To lower the jack, the user backs off a screw that holds a 5 mm ball on a 3 mm seat. Design that screw.

Measure from its contact with the ball, outward. The bore is 8 mm for the first 11.7 mm, and wider from there on. A 4 mm return port opens in its wall close to the contact, and oil must flow past the screw to reach it. Further out, from about 15 to 30 mm, the hole is tapped M12 × 1.5 and ends at the boss's face. No oil may leak out there, also with the screw two turns open.

The pump lever turns the screw. It is a tube with a 14 mm bore and 20 mm outside, with two opposite slots in its end, 4.5 mm wide and 7 mm deep. Oil pressure is at most 83 MPa. 50,000 a year; wet workshops.

The ball pushes back with only 83 MPa × 7.1 mm², about 590 N, so strength is no problem and free-cutting 11SMnPb30 serves. It is turned from 12 mm bar and parted off. The tip is case hardened, because it bears on a hard ball at one small spot.

The first 2.5 mm are reduced to 5 mm in diameter, which leaves a ring of space for oil to reach the return port. Behind that a 7.9 mm stem carries a 5 × 1.8 mm O-ring, squeezed by 17% in the bore. It sits 5 to 7.4 mm from the tip, so two turns, or 3 mm, still leave it sealing. Its friction also helps to hold the setting.

The M12 thread runs from 17 to 34 mm. The outer end stands 12.5 mm out of the boss and enters the lever's bore. A 3.5 mm cross hole there takes a 3.5 × 20 mm spring pin, which the lever's slots engage. The pin's ends open again outside the hole, but it is at most 4 mm across when free, so they enter the 4.5 mm slots with at least 0.5 mm to spare. A 4 mm spring pin is 4.4 to 4.6 mm across when free, and its ends could jam in the slots or not enter them. The finish is zinc.

CAD program (FreeCAD, mm):

```python
"""Release screw."""

import FreeCAD as App
import Part
from FreeCAD import Vector

STEM_D = 8
PLUG_D = 12
STEM_RING = (5, 1.8)
STEM_GROOVE = (5, 7.4)
RELEASE_THREAD = (17, 34)
RELEASE_L = 42.5
KEY_D = 3.5
KEY_AT = 38.5


def groove(outer, floor, span):
    return [(outer / 2, span[0]), (floor / 2, span[0]), (floor / 2, span[1]), (outer / 2, span[1])]


RELEASE_PROFILE = [(0, 0), (2.5, 0), (2.5, 2.5), (STEM_D / 2 - 0.05, 4), *groove(STEM_D - 0.1, STEM_RING[0], STEM_GROOVE), (STEM_D / 2 - 0.05, RELEASE_THREAD[0] - 0.5),
                   (PLUG_D / 2 - 1, RELEASE_THREAD[0] - 0.5), (PLUG_D / 2, RELEASE_THREAD[0]), (PLUG_D / 2, RELEASE_L), (0, RELEASE_L)]

key_hole = Part.makeCylinder(KEY_D / 2, 2 * PLUG_D, Vector(-PLUG_D, 0, KEY_AT), Vector(1, 0, 0))

points = [Vector(r, 0, z) for r, z in RELEASE_PROFILE]
profile = Part.Face(Part.makePolygon(points + points[:1]))
screw = profile.revolve(Vector(0, 0, 0), Vector(0, 0, 1), 360).cut(key_hole)

result = screw
Part.show(result)
```
